Housing for the drive inside a prosthetic thumb; 250 a year. Datum: the flexion pivot; x toward the thumb's root, y to the gripping side.

- Pivot: a 3 mm pin through a bracket 10.8 mm wide. Bushes are 4.5 mm outside, 2 mm long.
- Drive screw along x at y = 3.5. Its nut travels 8 mm, its trunnions between x = −18.6 and −10.6, and reaches 3 mm ahead of them and 4.5 mm behind. The housing stops it at both ends: shut on the slot's end, open on a 2 mm cross pin at x = −6.6, y = −0.9. The nut is 5.2 mm wide, 7.4 over its trunnions, with wings 10 x 1.8 mm, their top at y = −1.2.
- Thrust bearing, 13 mm across, seated at x = −27.5. Behind it a 13 mm bronze cup, slotted for two 2 mm cross pins at x = −35, 5.6 mm either side of the screw.
- A 12 mm motor follows from x = −40.
- A plastic thumb shell is carried between x = −39 and −17. It allows 17 mm across. An M2 screw through its side, at x = −21, y = 2.75, holds it; the thread is in the housing.
- Load: 1,340 N along the screw, taken by the cup.
- Sweat, grease.

A 13 mm bearing inside the 17 mm that the shell allows leaves only about 1 mm of wall in places, so the body is milled from solid 7075-T6. Hard anodising gives the nut a surface to slide on.

The front is a fork, 11 mm wide between cheeks of 2.1 mm, for the bracket and the bushes. Behind it a T-slot guides the nut's wings with 0.05 mm of play a side. One bore from the rear takes bearing and cup, so the two line up.

Outside, the body is a round 17 mm spigot with flats 15.2 mm apart. The shell presses on the round, and the flats stop it turning. Round the bearing the spigot reaches below the body's foot, because the bore would otherwise break through there.

The cross pins put 670 N each on about 3.4 mm of wall: 670 / (3.4 × 2) = 99 MPa. Their holes start on small spot faces, so drill and reamer do not wander on the round.

The model, in build123d:

```python
"""Thumb body."""

import math
from build123d import *

KNUCKLE_OPEN = -6
KNUCKLE_SHUT = 84
THUMB_SHUT = -5
THUMB_OPEN = 55
FINGERS = {
    "index": ((-93, -3, 30), 4.5, 4.5, 25),
    "middle": ((-94, -4, 10), 1.5, 1.5, 31),
    "ring": ((-94, -4, -10), -1.5, -1.5, 25),
    "little": ((-93, -3, -30), -4.5, -4.5, 20),
}
CRANK = 8
CRANK_ANGLE = 61
LINK_L = 15
PIN_D = 2
PIN_PRESS = 0.02
LEAD_IN = 0.3
BUSH_D = 4.5
KNUCKLE_W = 15.2
FORK_W = 11
CHEEK_R = 6.4
THUMB_CHEEK_R = 4.6
ROOF, FOOT, FOOT_FRONT = -4, 9.5, -9
TAIL_X = -26.7
FORK_END = -9.2
FORK_CORNER = 2.7
CHANNEL_W, CHANNEL_CORNER, GUIDE_PLAY, GUIDE_CORNER, GUIDE_RUNOUT = 7.6, 1.52, 0.05, 3, 0.2  # the nut's T-slot, whose end is the closed stop
HOME_PIN_Y = -0.9  # the open stop, on which a digit is homed
SCREW_Y = 3.5
SCREW_WAY = 4.2
BEARING_X = -27.5
BEARING_D = 13
CUP_PIN, CUP_PIN_X, CUP_PIN_Y, CUP_PIN_Z, HOUSING_END = (2, 10), -35, 3.1, 5.6, -39
NUT_FRONT = 3
NUT_REAR = -4.5
NUT_TOP = -1.2
WING_W = 10
WING_T = 1.8
THUMB_CRANK_ANGLE = 115
THUMB_MID, SPIGOT_R, SPIGOT_START = (ROOF + FOOT) / 2, 8.5, -12
SPOT_FACE_D, SPOT_FACE_Y = 2.5, -2.4  # on the round spigot, a level start for each cup pin and its reamer
THUMB_SCREW_X = -21


def polar(r, angle, at=(0, 0)):
    return at[0] + r * math.cos(math.radians(angle)), at[1] + r * math.sin(math.radians(angle))


def heading(a, b):
    return math.degrees(math.atan2(b[1] - a[1], b[0] - a[0]))


def slider(crank):
    """The trunnions' place and the link's heading at a crank angle."""
    pin = polar(CRANK, crank)
    x = pin[0] - math.sqrt(LINK_L**2 - (pin[1] - SCREW_Y) ** 2)
    return x, heading((x, SCREW_Y), pin)


TO_X = Rot(0, 90, 0)
TO_BACK = Rot(90, 0, 0)
FLIP = Rot(180, 0, 0)
CRANK_RANGE = {**{n: (KNUCKLE_SHUT + CRANK_ANGLE, KNUCKLE_OPEN + CRANK_ANGLE) for n in FINGERS}, "thumb": (THUMB_CRANK_ANGLE - THUMB_SHUT, THUMB_CRANK_ANGLE - THUMB_OPEN)}
CHANNEL_END = {n: slider(shut)[0] + NUT_REAR for n, (shut, _) in CRANK_RANGE.items()}
HOME_PIN = {n: (slider(opened)[0] + NUT_FRONT + PIN_D / 2, HOME_PIN_Y) for n, (_, opened) in CRANK_RANGE.items()}
CUP_PINS = [Pos(CUP_PIN_X, CUP_PIN_Y + CUP_PIN[1] / 2, side * CUP_PIN_Z) * TO_BACK for side in (1, -1)]
SPOT_FACES = [Pos(CUP_PIN_X, SPOT_FACE_Y, side * CUP_PIN_Z) * TO_BACK for side in (1, -1)]


def outline(corners, plane=Plane.XY):
    """A polygon through (x, y), or (x, y, corner radius)."""
    with BuildSketch() as s:
        Polygon(*[c[:2] for c in corners], align=None)
        for x, y, r in (c for c in corners if len(c) > 2 and c[2]):
            fillet(s.vertices().sort_by_distance((x, y, 0))[0], r)
    return plane * s.sketch


def belt(circles, plane=Plane.XY):
    """The outline that wraps circles (x, y, radius) anticlockwise; radius 0 is a corner, a negative one a hollow."""
    runs = []
    for a, b in zip(circles, [*circles[1:], circles[0]]):
        out = heading(a, b) - math.degrees(math.acos((a[2] - b[2]) / math.dist(a[:2], b[:2])))
        runs.append((polar(a[2], out, a), polar(b[2], out, b), polar(1, out + 90), b[2]))
    with BuildSketch() as s:
        with BuildLine():
            for (start, end, along, r), following in zip(runs, [*runs[1:], runs[0]]):
                Line(start, end)
                if r:
                    TangentArc(end, following[0], tangent=along)
        make_face()
    return plane * s.sketch


def disc(frame, d):
    with BuildSketch() as s:
        Circle(d / 2)
    return frame * s.sketch


def bore(frame, d, depth):
    """A hole from the frame's origin, down its Z."""
    extrude(disc(frame, d), -depth, mode=Mode.SUBTRACT)


def lead_in(frame, d):
    """The chamfer at the mouth of a hole."""
    r = d / 2 + LEAD_IN
    revolve(frame * outline([(0, 0), (0, -r), (r, 0)], Plane.XZ), Axis(frame), mode=Mode.SUBTRACT)


def turned(profile, y=0.0, mode=Mode.ADD):
    """A profile (x, radius) revolved about a line along X."""
    revolve(Pos(0, y) * outline(profile), Axis((0, y, 0), (1, 0, 0)), mode=mode)


def housing_side(cheek, front, stock=0.0):
    """The drive housing from the side; front carries the outline on from the roof to the pivot's cheek."""
    foot, end = FOOT + stock, HOUSING_END - stock
    return belt([(0, 0, cheek), (-5.9, 6.4, -2.2), (FOOT_FRONT - stock / 2, foot, 0), (end, foot, 0), (end, ROOF, 0), *front])


def fork_plan(end, width=FORK_W, corner=FORK_CORNER):
    """A slot that is open toward the thumb's root, drawn on the housing's foot."""
    return outline([(end, -width / 2, corner), (12, -width / 2), (12, width / 2), (end, width / 2, corner)], Plane.XZ.offset(-FOOT))


def guide_plan(digit):
    return fork_plan(CHANNEL_END[digit] - GUIDE_RUNOUT, WING_W + 2 * GUIDE_PLAY, GUIDE_CORNER)


def drive_seats(digit, fork_roof):
    """Fork, the nut's T-slot and home pin, bush seats, one bore for thrust bearing (AX 5 13) and cup, and the holes of the cup's pins."""
    extrude(fork_plan(FORK_END), FOOT - fork_roof, mode=Mode.SUBTRACT)
    extrude(fork_plan(CHANNEL_END[digit], CHANNEL_W, CHANNEL_CORNER), FOOT - NUT_TOP - WING_T, mode=Mode.SUBTRACT)
    extrude(Pos(0, NUT_TOP + WING_T + GUIDE_PLAY - FOOT) * guide_plan(digit), WING_T + 2 * GUIDE_PLAY, mode=Mode.SUBTRACT)
    bore(Pos(0, 0, KNUCKLE_W / 2), BUSH_D, KNUCKLE_W)
    bore(Pos(*HOME_PIN[digit], KNUCKLE_W / 2), PIN_D - PIN_PRESS, KNUCKLE_W)
    rear = Pos(HOUSING_END, SCREW_Y) * TO_X * FLIP
    bore(rear, BEARING_D, BEARING_X - HOUSING_END)
    lead_in(rear, BEARING_D)
    bore(rear, SCREW_WAY, CHANNEL_END[digit] - HOUSING_END + 1)
    for frame in CUP_PINS:
        extrude(disc(frame, PIN_D - PIN_PRESS), KNUCKLE_W, both=True, mode=Mode.SUBTRACT)


with BuildPart() as p:
    extrude(housing_side(THUMB_CHEEK_R, [(FOOT_FRONT, ROOF, 0)]), KNUCKLE_W / 2, both=True)
    extrude(outline([(HOUSING_END, FOOT), (TAIL_X, FOOT), (TAIL_X, 12), (HOUSING_END, 12)]), KNUCKLE_W / 2, both=True)
    turned([(HOUSING_END, SPIGOT_R), (SPIGOT_START, SPIGOT_R), (SPIGOT_START, 12), (HOUSING_END, 12)], THUMB_MID, Mode.SUBTRACT)
    drive_seats("thumb", -CHEEK_R - 1)
    for frame in SPOT_FACES:
        extrude(disc(frame, SPOT_FACE_D), SPOT_FACE_Y - ROOF, mode=Mode.SUBTRACT)
    bore(Pos(THUMB_SCREW_X, THUMB_MID, KNUCKLE_W / 2), 2, KNUCKLE_W / 2)

result = p.part
```
